This is the floor board of a long cabinet. It carries three uprights and sits on a legged frame. Positions are in mm: x from mid-length, y back from the uprights' front edges.

- Uprights, 20 thick, at x = 0 and ±1025. Each has 8 mm dowels at y = 46, 136, 250 and 340, standing 15 proud, and takes 4 × 45 screws from below at y = 78, 193 and 308.
- Back panel: 6 thick, 2044 long, front face at y = 370, reaching 7.5 below the floor surface.
- Frame below: flat top, 2090 × 346, front at y = -11. Its 4 × 50 screws rise 15 into the board at y = 3 and 321 (x = ±161.5, ±511.5, ±861.5) and at y = 162 (x = 0, ±1031).
- Load: up to 900 N down through the middle upright, and 80 N of dishes per bay.
- Room: 2400 × 480 in plan.
- Indoors, 8 to 12% wood moisture. 300 a year.

The board has to locate three uprights and the back from above and take screws from below, so its thickness follows from the holes. At 22 mm, the 16 mm deep dowel holes leave 6 mm of wood, and the 17 mm pilots for the frame's screws leave 5 mm.

It is edge-glued acacia with the grain along its length, cut on a CNC router. The middle upright stands over the frame, so its 900 N presses through the board and doesn't bend it across a bay.

The nine holes for the uprights' screws are countersunk 0.5 mm deeper than the heads need. The heads stay below the surface and the frame lies flat.

The back's groove is 6.5 mm wide and 8 mm deep. It ends under the outer uprights, about 10 mm inside their outer faces, so it doesn't show there. Front and ends carry a moulding in three steps, with rounds of 4, 4 and 8 mm that stock cutters give. The board measures 2140 × 420 mm.

The part in CadQuery (millimetres):

```python
"""Bottom."""

import cadquery as cq

BOARD = 22
PANEL = 20
DOOR_W = 498
GAP = 3
OPEN_W = 2 * DOOR_W + 3 * GAP
CASE_D = 385
OVERHANG = 35
END_X = OPEN_W + PANEL
TOP_L = 2 * END_X + PANEL + 2 * OVERHANG
MOULDING = [(0, 6, 4), (7, 6, 4), (14, 10, 8)]  # steps from the outer face: set-back, height, radius
ARRIS = 1.5
BACK_Y = 370
GROOVE_W = 6.5
GROOVE_D = 8
BACK_L = 2 * OPEN_W + PANEL + 2 * GROOVE_D - 2
DOWEL = 8
FACE_HOLE = 16
DOWEL_Y = (46, 136, 250, 340)
FIX_Y = (78, 193, 308)  # screws up into the uprights
SEAT = 0.5  # room between the heads of the uprights' screws and the frame
PILOT, CLEAR, SINK = 2.8, 4.5, 8  # for 4 mm wood screws
BASE_DEEP = 17
LEG = 42
CENTRE_LEG = 40
BASE_L, BASE_D, BASE_Y = 2090, 346, -11
APRON_T = 22
REVEAL = 3
APRON_IN = REVEAL + APRON_T / 2
LONG_APRON = (BASE_L - CENTRE_LEG) / 2 - LEG
APRON_SCREW_X = (-350, 0, 350)

UPRIGHT_X = (-END_X, 0, END_X)
BOARD_DOWELS = [(x, y) for x in UPRIGHT_X for y in DOWEL_Y]
BOARD_FIXINGS = [(x, y) for x in UPRIGHT_X for y in FIX_Y]
LONG_AT = [(s * (CENTRE_LEG + LONG_APRON) / 2, y) for y in (BASE_Y + APRON_IN, BASE_Y + BASE_D - APRON_IN) for s in (-1, 1)]
SHORT_AT = [(s * (BASE_L / 2 - APRON_IN), BASE_Y + BASE_D / 2) for s in (-1, 0, 1)]
BASE_SCREWS = [(x + dx, y) for x, y in LONG_AT for dx in APRON_SCREW_X] + SHORT_AT


def moulded_board():
    """The board before its screw holes, the upper face at z = 0."""
    board = cq.Workplane("XY")
    z = -BOARD
    for back, high, radius in MOULDING:
        step = (
            cq.Workplane("XY")
            .box(TOP_L - 2 * back, CASE_D + OVERHANG - back, high, centered=(True, False, False))
            .faces(">Z").edges("not >Y").fillet(radius)
            .translate((0, back - OVERHANG, z))
        )
        board = board.union(step)
        z += high
    board = board.faces("<Z").edges("not >Y").fillet(ARRIS)
    groove = (
        cq.Workplane("XY")
        .center(0, BACK_Y + GROOVE_W / 2)
        .slot2D(BACK_L + GROOVE_W, GROOVE_W)
        .extrude(-GROOVE_D)
    )
    return (
        board.cut(groove)
        .copyWorkplane(cq.Workplane("XY"))
        .pushPoints(BOARD_DOWELS)
        .hole(DOWEL, FACE_HOLE)
    )


# the outer face, seen from below: its y runs towards the front
underside = cq.Plane(origin=(0, 0, -BOARD), xDir=(1, 0, 0), normal=(0, 0, -1))

result = (
    moulded_board()
    .copyWorkplane(cq.Workplane(underside))
    .pushPoints([(x, -y) for x, y in BOARD_FIXINGS])
    .cskHole(CLEAR, SINK + 2 * SEAT, 90)
    .pushPoints([(x, -y) for x, y in BASE_SCREWS])
    .hole(PILOT, BASE_DEEP)
)
```
